Design the upper and lower flaps of a stage lamp's barn door. The pair shade the beam from above and below, and fold over two side flaps for transport. Datum: the flap's own hinge axis and its centre line.

- Hinge: two clamps, 13 mm wide, 61 mm either side of the centre line. Each holds the flap by an M4 screw 12 mm from the axis, and reaches out to 18.5 mm. Keep 3.5 mm from the axis.
- The opposite flap's axis is 180 mm away; together they must close the beam.
- The side flaps' axes lie 90 mm either side of the centre line. The outer half of this flap must reach past them.
- Folded, it passes over screw heads 4.1 mm in front of the hinge plane, 29 mm from the axis, and stays within 18 mm of that plane.
- Weight moment: 0.15 N m at most.
- Push at the tip: 10 N.
- Rain, bare hands. 4,000 a year.

To fold flat over the screw heads, the panel has to be lifted close to the hinge. A 15° crease 23.5 mm from the axis raises it by 23.5 × sin 15° = 6.1 mm, and it then lies level over the 4.1 mm heads. The crease is 5 mm beyond the clamps, so they sit on flat sheet.

The root is 140 mm wide, just beyond the clamps. From there the flap flares to 193 mm at 60 mm, which passes the side axes by 6.5 mm each side. It reaches 106 mm from the axis, so it and its partner overlap.

I use DC01 steel, 0.8 mm thick, cut by laser, bent once and powder coated. It weighs 114 g with its centre of mass 58 mm out: 0.065 N m. Against a stop I expect it to bend from about 13 N at the tip, which is to be tested. The tip corners have a 9 mm radius for bare hands, and the 4.5 mm holes leave room for paint.

CAD program (FreeCAD, mm):

```python
"""Flared flap. The crease lifts the panel over the folded side flaps."""

import FreeCAD as App
import Part
from FreeCAD import Vector

FLAP_T = 0.8
FLAP_ROOT = 4
ROOT_R, TIP_R = 2.5, 9
FLARED_ROOT_W, FLARED_W, SHOULDER, FLARED_TIP = 140, 193, 60, 106
CREASE, CREASE_ANGLE, CREASE_R = 23.5, 15, 1
STRAP_PITCH = 122
STRAP_HOLE = 12
M4_CLEAR = 4.5
CREASE_W = FLARED_ROOT_W + (FLARED_W - FLARED_ROOT_W) * (CREASE - FLAP_ROOT) / (SHOULDER - FLAP_ROOT)
STRAP_PLACES = [(side * STRAP_PITCH / 2, STRAP_HOLE) for side in (-1, 1)]


def polygon_face(points):
    """Flat face inside a closed run of corners."""
    return Part.Face(Part.makePolygon(points + points[:1]))


def tapered(near, near_w, far, far_w):
    """Tapered stretch of flap, centred on its thickness."""
    corners = [(-near_w / 2, near), (near_w / 2, near), (far_w / 2, far), (-far_w / 2, far)]
    face = polygon_face([Vector(x, y, -FLAP_T / 2) for x, y in corners])
    return face.extrude(Vector(0, 0, FLAP_T))


def round_corners(shape, y, radius):
    """Fillet the upright edges at the given y."""
    edges = [
        e
        for e in shape.Edges
        if all(abs(v.Y - y) < 1e-6 for v in e.Vertexes)
        and abs(e.Vertexes[0].X - e.Vertexes[-1].X) < 1e-6
    ]
    return shape.makeFillet(radius, edges)


crease_z = FLAP_T / 2 + CREASE_R
crease_axis = Vector(0, CREASE, crease_z)

root = round_corners(tapered(FLAP_ROOT, FLARED_ROOT_W, CREASE, CREASE_W), FLAP_ROOT, ROOT_R)
for x, y in STRAP_PLACES:
    root = root.cut(Part.makeCylinder(M4_CLEAR / 2, FLAP_T, Vector(x, y, -FLAP_T / 2)))

bend = polygon_face([
    Vector(-CREASE_W / 2, CREASE, -FLAP_T / 2),
    Vector(-CREASE_W / 2, CREASE, FLAP_T / 2),
    Vector(CREASE_W / 2, CREASE, FLAP_T / 2),
    Vector(CREASE_W / 2, CREASE, -FLAP_T / 2),
]).revolve(crease_axis, Vector(1, 0, 0), CREASE_ANGLE)

panel = tapered(CREASE, CREASE_W, SHOULDER, FLARED_W)
panel = panel.fuse(tapered(SHOULDER, FLARED_W, FLARED_TIP, FLARED_W)).removeSplitter()
panel = round_corners(panel, FLARED_TIP, TIP_R)
panel = panel.rotated(crease_axis, Vector(1, 0, 0), CREASE_ANGLE)

result = root.fuse(bend).fuse(panel).removeSplitter()
Part.show(result)
```
